- The lower half of a clamp that holds a cable conduit's end sleeve on a robot.
- Sleeve: Ø56, gripped between two collars 48.5 mm apart. Its axis is the datum.
- The saddle stands on a flat of at least 104 × 51 mm, 33 mm below that axis.
- A separate cap closes it from above; a gap of about 1 mm must stay between the halves, so that the screws grip the sleeve.
- Two M8 screws, 76 mm apart across the axis, clamp cap and saddle to the flat.
- The conduit tugs and twists at every move.
- Yearly need: 2,700, for a weld shop.

Its section is the same all along the sleeve, so I extrude it in 6063-T6 and saw off 48 mm lengths, which fit between the collars with 0.5 mm to spare. The half-round seat comes straight from the die and isn't machined. Only two 9 mm holes are drilled.

The block is 96 mm wide. That leaves 5.5 mm of metal between each hole and the sleeve, and 5 mm under the sleeve, where the flat backs it. Its top ends 0.5 mm below the sleeve's axis; with the same at the cap, the screws pull the sleeve tight before the halves can meet.

While the gap is open, the screws press on the saddle only through cap and sleeve, and the flat behind the seat keeps it from bending. The sides are solid down to the flat, so they bear the screws' force too if the halves ever meet. Paint finishes it.

CAD program (OpenSCAD, mm):

```openscad
// Clamp saddle.

$fn = 180;

CLEARANCE = 9;  // M8
GUIDE_D = 56;
CLAMP_W = 96;
CLAMP_L = 48;
CLAMP_H = 33;
CLAMP_BOLTS = 76;
CLAMP_GAP = 0.5;
CORNER_R = 3;
eps = 0.01;

module rounded_rectangle(w, h, r) {
    offset(r = r) offset(delta = -r) square([w, h], center = true);
}

module clamp_section() {
    difference() {
        rounded_rectangle(CLAMP_W, 2 * CLAMP_H, CORNER_R);
        circle(d = GUIDE_D);
        translate([-100, -CLAMP_GAP]) square([200, 100]);
    }
}

module bolts() {
    for (s = [-1, 1])
        translate([s * CLAMP_BOLTS / 2, 0, -CLAMP_GAP - CLAMP_H])
            cylinder(d = CLEARANCE, h = CLAMP_H + eps);
}

difference() {
    rotate([90, 0, 0])
        linear_extrude(height = CLAMP_L, center = true)
            clamp_section();
    bolts();
}
```
